The landing legs of a 10 kg drone pull out by hand for packing. This part stays on the aircraft and receives one leg. Datum: centre of its mouth, z up along the leg, x outboard. The leg leans 22°.

- Leg: tube 20 mm outside, ending at z = 29. Its end has two notches, 3.2 wide and 7.5 deep, facing inboard and outboard. The leg must not twist.
- A captive M3 thumb screw on the leg, at x = −17 and parallel to it, reaches 6 mm past the mouth and draws the leg home, thousands of times.
- Aircraft: a fork with a 16.1 mm gap, cheeks facing ±y, 5.1 mm holes at z = 39.5 and 52. Its flat ceiling crosses the axis at z = 62.4, square to the vertical, so it comes lower outboard.

Worst landing: 720 N straight up at the skid, 348 mm below the mouth. 400 a year.

The landing gives 720 × 348 × sin 22° = 94 N m at the mouth, so I mill the part from solid 6061.

The barrel is 25 mm across with a 20.15 mm bore, 29 mm deep, for a hand-sliding fit. A 3 mm pin, pressed across at z = 24, sits in the tube's notches and stops twisting. Its hole is the weakest section: about 100 N m there gives 135 MPa, against a yield of 276.

Above the bore the barrel is solid, and from z = 32 it is milled to 16 mm for the fork. Two M5 bolts, 12.5 mm apart, take the moment as a couple of about 8.5 kN each, in double shear. The part ends at z = 57, because at its outboard edge the ceiling is at 57.3.

Aluminium threads would wear under daily use, so the lug at x = −17 has a 5 mm hole for a steel insert, M5 outside and M3 inside. The lug is 12 mm high and blended into the barrel.

The part in CadQuery (millimetres):

```python
"""Leg socket. Its mouth is at z = 0."""

import math
import cadquery as cq

LEAD_IN, SMALL_LEAD_IN = 0.4, 0.3
TUBE_D = 20
LEG_PLAY = 0.15
PIN_HOLE = 2.97
DRAW_X = -17
DRAW_EYE_W = 8
INSERT_D = 5
LEG_SOCKET_D = 25
LEG_SOCKET_H = 57
LEG_SOCKET_DEPTH = 29
LEG_SOCKET_LUG_H = 12
LEG_HEAD_FROM, LEG_HEAD_W, LEG_BOLTS, LEG_BOLT_HOLE = 32, 16, (39.5, 52), 5.1
KEY_PIN_Z = 24
EYE_FILLET = 3.2


def lead_in(point, way, d, size=LEAD_IN):
    """The cone to cut at the mouth of a hole."""
    return cq.Workplane(
        obj=cq.Solid.makeCone(d / 2 + size, d / 2, size, cq.Vector(*point), cq.Vector(*way))
    )


def eyed_ring(d):
    """A ring's outline with the draw screw's eye on its inboard side."""
    r, w = d / 2, DRAW_EYE_W / 2
    # centre of the fillet between the eye and the ring
    fy = w + EYE_FILLET
    fx = -math.sqrt((r + EYE_FILLET) ** 2 - fy**2)
    # where the fillet meets the ring
    tx, ty = (c * r / (r + EYE_FILLET) for c in (fx, fy))
    return (
        cq.Workplane("XY")
        .moveTo(DRAW_X, w)
        .lineTo(fx, w)
        .tangentArcPoint((tx, ty), relative=False)
        .threePointArc((r, 0), (tx, -ty))
        .tangentArcPoint((fx, -w), relative=False)
        .lineTo(DRAW_X, -w)
        .threePointArc((DRAW_X - w, 0), (DRAW_X, w))
        .close()
    )


socket = (
    cq.Workplane("XY")
    .circle(LEG_SOCKET_D / 2)
    .extrude(LEG_SOCKET_H)
    .union(eyed_ring(LEG_SOCKET_D).extrude(LEG_SOCKET_LUG_H))
)

# flats of the head
socket = socket.cut(
    cq.Workplane("XY", origin=(0, 0, LEG_HEAD_FROM))
    .pushPoints([(0, side * LEG_HEAD_W) for side in (1, -1)])
    .box(2 * LEG_SOCKET_D, LEG_HEAD_W, LEG_SOCKET_H, centered=(True, True, False))
)

# tube
socket = socket.cut(
    cq.Workplane("XY").circle((TUBE_D + LEG_PLAY) / 2).extrude(LEG_SOCKET_DEPTH)
).cut(lead_in((0, 0, 0), (0, 0, 1), TUBE_D + LEG_PLAY))

# draw screw's insert
socket = socket.cut(
    cq.Workplane("XY", origin=(DRAW_X, 0, 0)).circle(INSERT_D / 2).extrude(LEG_SOCKET_LUG_H)
)

# key pin: reamed through, and countersunk where the pin goes in
socket = socket.cut(
    cq.Workplane("YZ", origin=(0, 0, KEY_PIN_Z))
    .circle(PIN_HOLE / 2)
    .extrude(LEG_SOCKET_D / 2, both=True)
).cut(lead_in((LEG_SOCKET_D / 2, 0, KEY_PIN_Z), (-1, 0, 0), PIN_HOLE, SMALL_LEAD_IN))

# leg bolts
socket = socket.cut(
    cq.Workplane("XZ")
    .pushPoints([(0, z) for z in LEG_BOLTS])
    .circle(LEG_BOLT_HOLE / 2)
    .extrude(LEG_HEAD_W, both=True)
)

result = socket
```
